Inside a toy dart cannon a coil spring drives the dart out. The spring cannot press on the dart directly, so a small slider goes between them.

Datum: the spring's front end when cocked, Z towards the muzzle.
- Spring: 8.4 mm outside, 7.4 mm inside; it pushes 3.9 N when cocked and 0.8 N after 20 mm.
- The chamber is 9.8 mm across at the back and widens to 10.5 mm at the muzzle.
- Dart: a 4.2 mm shaft through the middle of the spring, with four ribs, 7.0 mm across and 1.8 mm thick, that start at z = 2.5. Behind them the 3.6 mm tail must slip out freely when the dart leaves.
- A fixed sleeve ends at z = −5.
- A bush with a 7.4 mm hole closes the chamber at z = 22.5; the slider must stay in.
- Dry running; 50,000 a year.

The slider is a stepped ring. Its flange is 9.5 mm across and 2.5 mm thick: it takes the spring on one side and the dart's ribs on the other. It is larger than the bush's 7.4 mm hole, so it stops there after 20 mm and cannot fly out.

A nose 7.0 mm across reaches 3.0 mm into the spring and keeps it centred. That still leaves 2.0 mm to the fixed sleeve when cocked.

The bore is 4.6 mm, 0.2 mm clear of the shaft on each side. A 0.3 mm chamfer at the nose guides the dart's tail as it passes through from behind, so it meets no edge.

Acetal slides dry on the barrel and takes the knock against the bush. It is moulded in two plates, parted at the spring's seat. A flat 0.4 mm deep on the flange keeps the gate mark off the chamber wall.

The model, in FreeCAD:

```python
"""Follower. Carries the spring's push to the dart's flutes."""

import math
import FreeCAD as App
import Part
from FreeCAD import Vector

DRAFT = 0.6  # degrees
TAPER = math.tan(math.radians(DRAFT))
SLIDE_PLAY = 0.1
FOLLOWER_D, FOLLOWER_T, FOLLOWER_NOSE_D, FOLLOWER_NOSE_L = 9.5, 2.5, 7.0, 3.0
GATE_FLAT = 0.4  # depth of the flat on the flange; it keeps the gate mark off the chamber wall
BORE_LEAD = 0.3  # chamfer on the bores that the dart's tail enters
SHAFT_D = 4.2


def turned(*corners):
    """A solid of revolution about Z through corners (diameter, z)."""
    points = [Vector(d / 2, 0, z) for d, z in corners]
    profile = Part.Face(Part.makePolygon(points + points[:1]))
    return profile.revolve(Vector(0, 0, 0), Vector(0, 0, 1), 360)


bore = SHAFT_D + 4 * SLIDE_PLAY
follower = turned((bore, BORE_LEAD - FOLLOWER_NOSE_L), (bore + 2 * BORE_LEAD, -FOLLOWER_NOSE_L),
                  (FOLLOWER_NOSE_D - 2 * TAPER * FOLLOWER_NOSE_L, -FOLLOWER_NOSE_L), (FOLLOWER_NOSE_D, 0),
                  (FOLLOWER_D, 0), (FOLLOWER_D, FOLLOWER_T),
                  (bore + 2 * TAPER * (FOLLOWER_T + FOLLOWER_NOSE_L), FOLLOWER_T))
follower = follower.cut(Part.makeBox(FOLLOWER_D, FOLLOWER_D, FOLLOWER_D,
                                     Vector(FOLLOWER_D / 2 - GATE_FLAT, -FOLLOWER_D / 2, -FOLLOWER_D / 2)))

result = follower
Part.show(result)
```
